In a vacuum interrupter each contact disc lies on the rim of a copper cup whose slanted slots send the current round, and the disc's middle needs a prop that doesn't give the current a short cut. Measured from the cup's inner floor, the disc's back is 13.5 mm up; the floor has a recess 30.1 mm wide and 3 mm deep, its middle filled by a 20 mm spigot, the cup's bore is 42 mm, and slits in the disc run inward to a radius of 12 mm. The contacts press with 2400 N, the whole pole may have only 35 micro-ohms, and the parts are brazed at 800 °C and then stay under vacuum, from which no trapped gas may leak later; with six in a breaker, 12,000 are made a year.

A prop that carries force but little current should be thin and of a poor conductor. Stainless steel 304L conducts some 40 times worse than copper and stands the furnace.

It is a piece of tube, 30 mm outside and 27 inside. Over its free length it has 0.72 x 10⁻⁶ x 0.0135 / (134 x 10⁻⁶) = 72 micro-ohms, twice what the whole pole may have, so most of the current keeps to the copper cup. If it took all of the contact force, its stress at the cross hole would be 2400/130 = 18 MPa.

The length is 13.5 + 3 = 16.5 mm, so that it stands in the recess, which centres it, and ends level with the cup's rim. Both ends are faced, and nickel plating lets the braze wet them.

A 3 mm hole through one side, halfway up the free length, lets gas out of the room inside. The slits' inner ends alone open it only a little, and braze may close them.

The part in build123d (millimetres):

```python
"""Contact support. A cross hole lets the room inside it be pumped out.

z = 0 is the end at the disc's back, and z runs toward the cup's floor; the last 3 mm stand in the recess.
"""

from build123d import *

O = (0, 0)
CUP_H = 20
CUP_FLOOR = 6.5
SUPPORT = (30, 27)
SUPPORT_SOCKET = 3
SUPPORT_VENT = 3
UP = (Align.CENTER, Align.CENTER, Align.MIN)


def holes(d, *places, depth=None, plane=Plane.XY):
    """Holes in the piece that is being built, square to the plane."""
    with Locations(plane), Locations(*places):
        Hole(d / 2, depth)


def make_ring(outside, inside, length):
    with BuildPart() as ring:
        Cylinder(outside / 2, length, align=UP)
        holes(inside, O)
    return ring.part


with BuildPart() as support:
    add(make_ring(*SUPPORT, CUP_H - CUP_FLOOR + SUPPORT_SOCKET))
    holes(SUPPORT_VENT, (0, (CUP_H - CUP_FLOOR) / 2), depth=SUPPORT[0] / 4, plane=Plane.XZ.offset(SUPPORT[0] / 2))

result = support.part
```
